A full spray tank of about 11 kg hangs from a drone's bottom plate by four M4 screws, and this part keeps the two apart at each screw. The tank's plastic boss, 18 mm across, ends 16 mm below the plate, and a steel M4 insert of 7 mm diameter stands 2 mm proud of it. The screw has to stay tight for years although plastic creeps under pressure, through landings at 4 g and in spray mist.

If the spacer pressed on the boss alone, the plastic would creep and the screw would lose its tension. So it has to stand on the steel insert. A counterbore of 7.2 mm slips over the insert's proud end and rests on it, so that the clamping force runs through screw, plate, spacer and insert, and not through the boss. The counterbore is 1.5 mm deep and the insert stands 2 mm proud, so the rim stays 0.5 mm clear of the boss. With a depth of 2 mm the rim would have no clearance, and an error of 0.1 mm could put the force on the plastic. The counterbore also centres the spacer while the tank is lifted into place.

The length is 15.5 mm: the 16 mm between boss and plate, less the rim's clearance of 0.5 mm. Less the counterbore's 1.5 mm, that fills the 14 mm between insert and plate. Outside it measures 12 mm, which leaves a 2.4 mm wall round the counterbore and a good footing under the plate. The 4.5 mm bore clears the M4 screw.

The tank's pull, 11 x 9.81 x 4 / 4 = 108 N at each point, goes through the screw; the spacer only takes the screw's clamping force. Drawn 6061-T6 bar, cut to length, drilled through, counterbored with a flat floor and anodised, does that and resists the mist.

CAD program (CadQuery, mm):

```python
"""Tank spacer."""

import cadquery as cq

CLEAR = {2.5: 2.9, 3: 3.4, 4: 4.5}
TOP = 430
PLATE_T = 3
GAP = 44
CEILING = TOP - PLATE_T
FLOOR = CEILING - GAP
BELLY = FLOOR - PLATE_T
TANK_TOP = 355
HANGER_D = 12
HANGER_PILOT = 1.5  # less than the 2 mm by which the insert stands proud
HANGER_GAP = 0.5  # keeps the rim off the plastic boss
BOSS_H = 9
INSERT_D = 7
HANGER_L = BELLY - TANK_TOP - BOSS_H - HANGER_GAP


def ring(outside, inside, height):
    return cq.Workplane("XY").circle(outside / 2).circle(inside / 2).extrude(height)


def make_tank_spacer():
    return (
        ring(HANGER_D, CLEAR[4], HANGER_L)
        .faces("<Z")
        .workplane()
        .circle((INSERT_D + 0.2) / 2)
        .cutBlind(-HANGER_PILOT)
    )


result = make_tank_spacer()
```
